A plate on the cutter of a hand plane bends the shaving before the wood can split. It also carries the cutter along when the depth is set.

u runs up the bed from the sole, n out of it; millimetres.
- Cutter: 60 wide, upper face at n 2, edge at u −2. The plate's front edge must sit 0.4 to 3 behind the cutting edge, with no gap for chips.
- A clamp presses on it with 290 N at n 6.5, between u 4 and 16, and with 265 N near u 121 on a surface at n 4.
- A fixed screw, 7.14 across, passes through at u 61.
- A driving lug, 4.8 long and 6 wide, enters at u 108.
- A 7.94 × 1.411 screw from below holds it to the cutter at u 80. The clamp's underside there is at n 7.5.
- The pair slides ±2 and tilts 1.3° about u 15.
- Yearly need: 8,000.

Blanking and bending 2 mm C45 strip gives most of the shape. I leave it unhardened, so that the user can dress the front edge to his cutter.

The nose is an arch with a 6 mm inner radius and its crest at u 7, n 6.5, under the clamp over the full ±2 mm of travel. Its front face rises at 50° to turn the shaving. The lip is ground 10° hollow underneath, so only its front edge bears and closes the seam. That takes some spring: the nose is bent 3° further down than the program draws it, and the screw at u 80 then presses the edge onto the cutter.

At u 108 a tilt of 1.3° moves the plate 2.1 mm sideways, so the window for the 6 mm lug is 13 mm wide. Along the bed it is 5.2 mm, which leaves 0.4 mm of play. The hole for the fixed screw is 12 mm wide and elongated.

Two millimetres hold too little thread. A drawn collar adds 1.6 mm and gives about 2.5 turns. That is still few, but a full diameter would foul the clamp.

The part in CadQuery (millimetres):

```python
"""Chipbreaker."""

from math import cos, radians, sin, tan
import cadquery as cq

BREAKER_THREAD = (7.94, 1.411)  # 5/16-18 BSW
BED_ANGLE = 45
YOKE_U = 108
IRON_W, IRON_T = 60, 2  # the standard 2 3/8 inch bench plane iron
CROWN = 2
BREAKER_T, BREAKER_TOP, BREAKER_TOP_W, BREAKER_TAPER = 2, 138, 36, 105
CREST_U, CREST_N, ARCH_R, NOSE_ANGLE, RAMP_ANGLE = 7, 6.5, 6, 50, 14  # arched nose
LIP_RELIEF = 10
BREAKER_SCREW_U, COLLAR_H, CLEARANCE_HOLE, WINDOW = 80, 1.6, (58, 64, 12), (5.2, 13)


def mirrored(*half):
    """The corners on the -y side, and their images across x."""
    return [(x, -y, r) for x, y, r in half] + [(x, y, r) for x, y, r in half[::-1] if y]


def blade_corners(start, taper, top, top_w):
    """Parallel sides, then a taper to a crowned top."""
    return mirrored((start, IRON_W / 2, 0), (taper, IRON_W / 2, 20), (top - CROWN, top_w / 2, 2), (top + 1, 0, 80))


def arch_line():
    """Corners of the chipbreaker's middle line: lip, crest, foot of the ramp, top."""
    r, nose, ramp, flat = ARCH_R + BREAKER_T / 2, radians(NOSE_ANGLE), radians(RAMP_ANGLE), IRON_T + BREAKER_T / 2
    reach, lean = r / cos((nose + ramp) / 2), (nose - ramp) / 2
    u, n = CREST_U - reach * sin(lean), CREST_N - BREAKER_T - ARCH_R + reach * cos(lean)
    lip = IRON_T - BREAKER_T / 2 * cos(nose) - 0.2
    return [(u - (n - lip) / tan(nose), lip), (u, n), (u + (n - flat) / tan(ramp), flat), (BREAKER_TOP, flat)]


EDGE_U, PACK, BREAKER_LINE = -IRON_T / tan(radians(BED_ANGLE)), IRON_T + BREAKER_T, arch_line()
LIP_U = BREAKER_LINE[0][0] + (IRON_T - BREAKER_LINE[0][1]) / tan(radians(NOSE_ANGLE)) - BREAKER_T / 2 / sin(radians(NOSE_ANGLE))


def arch_corners():
    """Corners of the bent sheet, half its thickness to each side of the middle line."""
    half, nose, ramp = BREAKER_T / 2, radians(NOSE_ANGLE), radians(RAMP_ANGLE)
    miter, lean = half / cos((nose + ramp) / 2), (nose - ramp) / 2
    steps = [
        (-half * sin(nose), half * cos(nose)),
        (-miter * sin(lean), miter * cos(lean)),
        (half * tan(ramp / 2), half),
        (0, half),
    ]
    inner, outer = ARCH_R, ARCH_R + BREAKER_T
    over = [(u + du, n + dn, r) for (u, n), (du, dn), r in zip(BREAKER_LINE, steps, (0, outer, inner, 0))]
    under = [(u - du, n - dn, r) for (u, n), (du, dn), r in zip(BREAKER_LINE, steps, (0, inner, outer, 0))]
    return over + under[::-1]


def outline(plane, corners, height):
    """A prism from (x, y, radius) corners."""
    body = cq.Workplane(plane).polyline([c[:2] for c in corners]).close().extrude(height)
    for x, y, r in corners:
        if r:
            middle = plane.toWorldCoords((x, y, height / 2)).toTuple()
            body = body.edges(cq.selectors.NearestToPointSelector(middle)).fillet(r)
    return body


# the bent sheet, trimmed to the blade's outline
breaker = outline(cq.Plane.named("XZ", origin=(0, IRON_W / 2, 0)), arch_corners(), IRON_W)
blade = outline(
    cq.Plane.named("XY", origin=(0, 0, IRON_T)),
    blade_corners(EDGE_U, BREAKER_TAPER, BREAKER_TOP, BREAKER_TOP_W),
    CREST_N,
)
breaker = breaker.intersect(blade)

# clearance hole, and window for the driving lug
start, end, width = CLEARANCE_HOLE
clearance = (
    cq.Workplane("XY")
    .center((start + end) / 2, 0)
    .slot2D(end - start + width, width)
    .extrude(2 * CREST_N)
)
window = (
    cq.Workplane("XY")
    .center(YOKE_U, 0)
    .rect(*WINDOW)
    .extrude(2 * CREST_N)
    .edges("|Z")
    .fillet(1)
)
breaker = breaker.cut(clearance).cut(window)

# relief under the lip
relief = (
    cq.Workplane("XY")
    .box(2 * ARCH_R, 2 * IRON_W, BREAKER_T)
    .translate((0, 0, -BREAKER_T / 2))
    .rotate((0, 0, 0), (0, 1, 0), -LIP_RELIEF)
    .translate((LIP_U, 0, IRON_T))
)
breaker = breaker.cut(relief)

# drawn collar for 2.5 turns of thread; a whole diameter would not fit under the clamp
collar = (
    cq.Workplane("XY", origin=(BREAKER_SCREW_U, 0, PACK))
    .circle((BREAKER_THREAD[0] + BREAKER_T) / 2)
    .extrude(COLLAR_H)
)
bore = (
    cq.Workplane("XY", origin=(BREAKER_SCREW_U, 0, 0))
    .circle(BREAKER_THREAD[0] / 2)
    .extrude(2 * CREST_N)
)
breaker = breaker.union(collar).cut(bore)

result = breaker
```
